The sloping lower front of a truck's control console is also its service cover. Design that cover; 20 a year.

Positions are (right of the middle, up the slope), seen from the driver's place.

- The deck meets the slope at 47. The side walls' inner faces are at 447 either way, with M6 threads behind at (±430, 125) and (±430, 245).
- A hood above is cut to suit. It keeps a headlamp, 126 across, at (368, 440), which stays when the cover comes off.
- A speed lever, 12 thick, passes through at 400 right and sweeps from about 170 to 346 up.
- A fuse panel hangs behind on M6 screws at -165 and 230 right, each at 135, 370 and 475 up. Its fuses must be seen and reached from outside.
- Also carried: horn (-300, 390) and stop button (-130, 84), with M4 threads 45 and 17 to either side of their middles; a strip (355, 220) on 5 mm rivets at 145 and 295 up; and a knee rail on M6 screws at -30, 80, 230 and 310 right, all at 88 up.

Everything lies in one plane, so this is a flat sheet of 3 mm S235, cut by laser with all its holes and painted. Four M6 screws in 7 mm holes hold it.

It starts at 49, just clear of the deck, and is 893 wide. On most of the width it reaches 505, which takes in the top row of panel screws. Right of 245 the edge steps down to 395 and slopes to 325, so the headlamp stays on the hood and the cover lifts away beside it.

The lever's slot is 20 wide, 4 clear at each side. It starts at 150, about 20 below the lever's lowest place, and runs out through the top edge, so the hood closes its upper end.

A window of 365 x 375 with 6 mm corners opens on the fuses, inside the panel screws. Horn and stop button each get two M4 holes and a 12 mm hole for a bushed lead. Four holes take the knee rail and two take rivets for a strip beside the lever.

The part in build123d (millimetres):

```python
"""Console front."""

from build123d import *

Z = Vector(0, 0, 1)
CUT = Mode.SUBTRACT
SIDES = (-1, 1)  # left, right
CLEAR = {3: 3.4, 4: 4.5, 6: 6.6, 8: 9, 10: 11, 12: 12.2, 14: 15}
SHEET = 3
SEAM = [(-446.5, 505), (245, 505), (245, 395), (385, 325), (446.5, 325)]
WINDOW, LEVER_SLOT = ((-150, 215), (115, 490)), ((390, 410), (150, 355))
LEVER_STRIP_RIVETS = [(355, s) for s in (145, 295)]
FACE_SCREW_U = 430
FRONT_SCREW_S = (125, 245)
PANEL_POSTS = [(u, s) for u in (-165, 230) for s in (135, 370, 475)]
HORN_AT = (-300, 390)
BUTTON_AT = (-130, 84)
GRAB_AT = (140, 88)
GRAB_POSTS = (-170, -60, 90, 170)


def outline(points, plane=Plane.XY):
    """A sketch through corners (x, y) or (x, y, radius)."""
    with BuildSketch(plane) as sketch:
        Polygon(*[p[:2] for p in points], align=None)
        for x, y, radius in (p for p in points if len(p) > 2):
            fillet(sketch.vertices().sort_by_distance((x, y, 0))[0], radius)
    return sketch.sketch


def rectangle(x, y, radius=None):
    return [(u, v, radius) if radius else (u, v) for u, v in ((x[0], y[0]), (x[1], y[0]), (x[1], y[1]), (x[0], y[1]))]


def plate(points, span, plane=Plane.XY, mode=Mode.ADD):
    extrude(outline(points, plane.offset(span[0])), span[1] - span[0], dir=plane.z_dir, mode=mode)


def block(x, y, z, radius=None, mode=Mode.ADD):
    plate(rectangle(x, y, radius), z, mode=mode)


def boss(d, spots, way, length, mode=Mode.ADD):
    with Locations(*[Plane(spot, z_dir=way).location for spot in spots]):
        Cylinder(d / 2, length, align=(Align.CENTER, Align.CENTER, Align.MIN), mode=mode)


def drill(d, spots, way, depth):
    boss(d, spots, way, depth, CUT)


FIXINGS = {name: [(-u, -v), (u, v)] for name, (u, v) in {
    "Horn": (45, 0), "Headlamp": (0, 40), "Ampere-hour meter": (0, 50), "Key switch": (0, 28), "Hood handle": (45, 0), "Stop button": (17, 0),
    "Dropping resistor": (115, 0), "Control fuse": (0, 14), "Mode selector": (17, 0), "Main fuse": (0, 30), "Marker lamp": (22, 0), "Charging socket": (0, 70),
    "Battery plug": (0, 18), "Charging fuse": (0, 22), "Run relay": (0, 30), "Front socket": (0, 52), "Side stop button": (17, 0), "Current relay": (22, 0),
    "Steering contactors": (0, 32), "Steering cut-out": (0, 22), "Release guide": (22, 0), "Front edge carrier": (70, 0)}.items()}
FIXINGS["Rear edge carrier"] = [(u, 0) for u in range(-390, 391, 260)]
LEAD_BUSHES = {"Horn": 12, "Headlamp": 12, "Ampere-hour meter": 30, "Key switch": 12, "Stop button": 12, "Marker lamp": 12, "Charging socket": 22, "Rear edge carrier": 12}  # they line the holes in steel
LEAD_HOLES = {"Dropping resistor": 12, "Control fuse": 12, "Mode selector": 12, "Main fuse": 24, "Release guide": 24, **LEAD_BUSHES}


def fitting_holes(fittings, thickness):
    drill(CLEAR[4], [(x + u, y + v) for name, spots in fittings.items() for x, y in spots for u, v in FIXINGS[name]], Z, thickness)
    for name, spots in fittings.items():
        if name in LEAD_HOLES:
            drill(LEAD_HOLES[name], spots, Z, thickness)


with BuildPart() as part:
    plate([(SEAM[0][0], 49), (SEAM[-1][0], 49), *SEAM[::-1]], (0, SHEET))
    block(*WINDOW, (0, SHEET), 6, CUT)
    block(*LEVER_SLOT, (0, SHEET), 6, CUT)
    drill(7, [(side * FACE_SCREW_U, s) for side in SIDES for s in FRONT_SCREW_S], Z, SHEET)
    drill(CLEAR[6], PANEL_POSTS + [(GRAB_AT[0] + u, GRAB_AT[1]) for u in GRAB_POSTS], Z, SHEET)
    drill(5.1, LEVER_STRIP_RIVETS, Z, SHEET)
    fitting_holes({"Horn": [HORN_AT], "Stop button": [BUTTON_AT]}, SHEET)

result = part.part
```
